- Closes the cable opening at the rear of an electronics box on a wet, gritty pipe crawler.
- The opening is 62 mm wide and 20 mm high. A groove 8 mm wide runs round its sides and top; at the groove's bottom the room is 68 mm wide and 22 mm high. The opening's floor is a flat foam gasket.
- Datum: the middle of that floor. Three cables cross it, given as sideways position, height and diameter:
  - −25, 8, 7 mm
  - −4, 11, 14 mm
  - 22, 8, 5 mm
- The cables already have their plugs on when the box is closed.
- The cover comes down from above and is taken off for service.
- The cables are anchored elsewhere and do not pull on the seal.
- Quantity: three a year.

Plugged cables cannot be threaded through holes, so each hole has a slit down to the lower edge, and the seal is pushed over the cables from above. Closed-cell foam suits this: it takes up no water, and the cover squeezes the slits shut.

The sheet is 8 mm thick, to fill the groove. It is cut 71 mm wide and 23.5 mm high, which is 1.5 mm more than the groove's bottom at each side and at the top. The holes match the cables' own diameters, so the squeeze closes the foam on them. At least 10 mm of foam stays between neighbouring cables.

A laser cuts outline, holes and 0.3 mm slits in one pass, with no die to pay for at three a year.

The model, in CadQuery:

```python
"""Rear cable seal. The brief's datum, the middle of the opening's floor, lies at z = 80; x runs along the cables, y sideways."""

import cadquery as cq

CHASSIS_TOP = 78
TETHER_D = 14
BOARD_PLUGS = {"tether": (1, -6), "drive": (1, 25.5), "roll": (1, -31.5), "deck": (-1, -3.5), "angle": (-1, -21)}  # end, y
GASKET_T = 2
ENTRY_T = 8
ENTRY_HALF = 34
ENTRY_TOP = 102
ENTRY_SQUEEZE = 1.5
ENTRIES = {"tether": (-4, 91, TETHER_D), "drive": (22, 88, 5), "roll": (-25, 88, 7), "deck": (-3.5, 88, 7), "angle": (-18, 88, 3)}  # y, z, cable

end = 1

foot = CHASSIS_TOP + GASKET_T
seal = (
    cq.Workplane("XY", origin=(0, 0, foot))
    .box(ENTRY_T, 2 * (ENTRY_HALF + ENTRY_SQUEEZE), ENTRY_TOP + ENTRY_SQUEEZE - foot, centered=(True, True, False))
    .edges("|X")
    .fillet(1)
)
for y, z, d in [entry for name, entry in ENTRIES.items() if BOARD_PLUGS[name][0] == end]:
    hole = cq.Workplane("YZ").center(y, z).circle(d / 2).extrude(ENTRY_T / 2, both=True)
    slit = cq.Workplane("XY", origin=(0, y, foot)).box(ENTRY_T, 0.3, z - foot, centered=(True, True, False))
    seal = seal.cut(hole).cut(slit)

result = seal
```
